- Live metal end of the insulator in a 27 kV outdoor fuse cutout. It joins the insulating rod to the contact parts in front. One sits at each end of the rod: 40,000 a year.
- Datum: the rod's axis and the part's outer end face. "Inward" is toward the rod's middle.
- Glass-epoxy rod: 20 mm diameter, its end 5 mm inward.
- Silicone is moulded over the part: a 40 mm round collar along the rod, and a boot 31 mm wide and 21 mm thick round the forward arm, centred 5 mm inward and ending 30 mm from the axis. At least 6.5 mm of rubber must cover the metal all round.
- Contact parts: one M8 bolt 65.5 mm from the axis, and a 32 mm wide channel from 47 mm outward that must not turn.
- Worst load: 296 N outward along the rod, 131 mm from the axis, with 53 N back toward the axis, 30 mm outside the end face.
- Rain and ice, -40 to +40 °C.

The rubber sets the shape. Taking 6.5 mm off each side of the 31 x 21 mm boot leaves 18 x 8 mm for the tongue, so I slim it there. Past the boot it widens to 31.5 x 9 mm, which keys the 32 mm channel with 0.25 mm a side.

The slim root is the weakest section. The load acts 117 mm from the socket, so the stress is (296 x 117 + 53 x 35) / (18 x 8² / 6) = 190 MPa. Cast steel yields at some 1.3 times that, a margin I accept in exchange for the rubber.

The socket is 27 mm outside, which is the collar less its rubber. Its 20.3 mm bore takes the rod 27 mm deep and leaves a 3.35 mm wall, thin enough to crimp.

Investment casting makes the thin socket and the tongue across it in one piece. Only the 9 mm bolt hole is drilled. Galvanising protects the part that stays bare.

The part in FreeCAD (millimetres):

```python
"""End fitting."""

import math

import FreeCAD as App
import Part
from FreeCAD import Vector

CORE_D, SOCKET_D, SOCKET_L, SOCKET_DEPTH = 20, 27, 32, 27
SOCKET_BORE = CORE_D + 0.3  # before the crimp
TONGUE_T = 9
TONGUE_L = 85
BOLT_X = 65.5
TONGUE_W = 31.5
ROOT_W = 18
ROOT_T = 8
ROOT_Z, ROOT_L, SHOULDER_X = TONGUE_T - ROOT_T, 31, 44
BOLT_HOLE = 9


def rounded_line(corners):
    """A closed line in XY through (x, y) or (x, y, radius) corners."""
    points = [Vector(c[0], c[1], 0) for c in corners]
    bends = []
    for i, corner in enumerate(corners):
        point = points[i]
        radius = corner[2] if len(corner) > 2 else 0
        if not radius:
            bends.append((point,))
            continue
        back = (points[i - 1] - point).normalize()
        ahead = (points[(i + 1) % len(points)] - point).normalize()
        half_angle = back.getAngle(ahead) / 2
        setback = radius / math.tan(half_angle)
        inward = (back + ahead).normalize()
        middle = point + inward * (radius / math.sin(half_angle) - radius)
        bends.append((point + back * setback, middle, point + ahead * setback))

    edges = []
    for i, bend in enumerate(bends):
        edges.append(Part.LineSegment(bends[i - 1][-1], bend[0]).toShape())
        if len(bend) == 3:
            edges.append(Part.Arc(*bend).toShape())
    return Part.Wire(edges)


def outline(corners):
    return Part.Face(rounded_line(corners))


def prism(corners, width):
    """An outline in XZ, drawn out evenly to both sides."""
    face = outline(corners)
    face.rotate(Vector(0, 0, 0), Vector(1, 0, 0), 90)
    face.translate(Vector(0, -width / 2, 0))
    return face.extrude(Vector(0, width, 0))


def end_casting():
    half = [(0, ROOT_W / 2), (ROOT_L, ROOT_W / 2, 3), (SHOULDER_X, TONGUE_W / 2, 10), (TONGUE_L, TONGUE_W / 2, 2)]
    plan = outline(half + [(x, -y, *r) for x, y, *r in half[::-1]])
    casting = plan.extrude(Vector(0, 0, SOCKET_L))
    casting = casting.common(prism([
        (0, ROOT_Z),
        (ROOT_L, ROOT_Z, 4),
        (ROOT_L + 2.5, 0),
        (TONGUE_L, 0),
        (TONGUE_L, TONGUE_T),
        (SOCKET_D / 2 + 1, TONGUE_T, 5),
        (0, 2 * TONGUE_T),
    ], TONGUE_W))

    socket = Part.makeCylinder(SOCKET_D / 2, SOCKET_L - ROOT_Z, Vector(0, 0, ROOT_Z))
    rim = [e for e in socket.Edges if abs(e.CenterOfMass.z - SOCKET_L) < 1e-4]
    socket = socket.makeFillet(2, rim)
    socket.rotate(Vector(0, 0, 0), Vector(0, 0, 1), 180)
    casting = casting.fuse(socket).removeSplitter()

    bore = Part.makeCylinder(SOCKET_BORE / 2, SOCKET_DEPTH + 1, Vector(0, 0, SOCKET_L - SOCKET_DEPTH))
    return casting.cut(bore)


bolt_hole = Part.makeCylinder(BOLT_HOLE / 2, TONGUE_T + 2, Vector(BOLT_X, 0, -1))
fitting = end_casting().cut(bolt_hole)

result = fitting.removeSplitter()
Part.show(result)
```
